A pool-cleaning robot sucks dirt up through slots in its floor, and each slot needs a flap that opens with the flow and keeps the dirt in when the robot is lifted out. Take the midpoint between two clamping screws as datum, on the seat's plane: the screws stand at x = ±28 mm, in collars 5.2 mm across that hold an 11 mm wide clamping strip 1.2 mm above the seat, and the slot's mouth, 99.6 x 19.6 mm with walls about 2.4 mm thick, is centred at y = 16.5 mm, with two flush ribs across it at x = ±40 mm. A screen lies 26 mm above the seat, up to 130 mm of chlorinated water may stand on the closed flap, and 200,000 are needed a year.

The flap must bend easily one way, seal the other way and never corrode. A plain sheet of EPDM does all three without a hinge, and a steel-rule die cuts it in one stroke.

It is 104 x 35 mm, so it laps the mouth by about 2 mm at each end and reaches just past the far wall. Water 130 mm deep presses it down with 1.3 kPa x 1,950 mm² = 2.5 N, and the slot's long walls, 19.6 mm apart, carry it.

The sheet is 1.5 mm thick. Under the strip it is squeezed to 1.2 mm, a fifth, which grips it without crushing. Two 5.6 mm holes clear the collars, so these set the squeeze and not the screws. The free part is 23.5 mm long and stays below the screen even when it stands upright. The corners are rounded to 3 mm.

The model, in CadQuery:

```python
"""Inlet flap."""

import cadquery as cq

WALL = 2.5  # nominal thickness of the slot's walls
INLET_Y = 86
INLET_L = 100
INLET_W = 20
STRIP_Y = 69.5
STRIP_PITCH = 56
RUBBER_T = 1.5
SPACER_D = 5.2
FLAP_BACK, FLAP_FRONT = -6, INLET_Y + INLET_W / 2 + WALL - STRIP_Y  # the inlet flap's edges, from its screws

flap = (
    cq.Workplane("XY")
    .center(0, (FLAP_BACK + FLAP_FRONT) / 2)
    .rect(INLET_L + 4, FLAP_FRONT - FLAP_BACK)
    .extrude(RUBBER_T)
    .edges("|Z")
    .fillet(3)
)
holes = (
    cq.Workplane("XY")
    .rarray(STRIP_PITCH, 1, 2, 1)
    .circle(SPACER_D / 2 + 0.2)
    .extrude(RUBBER_T)
)

result = flap.cut(holes)
```
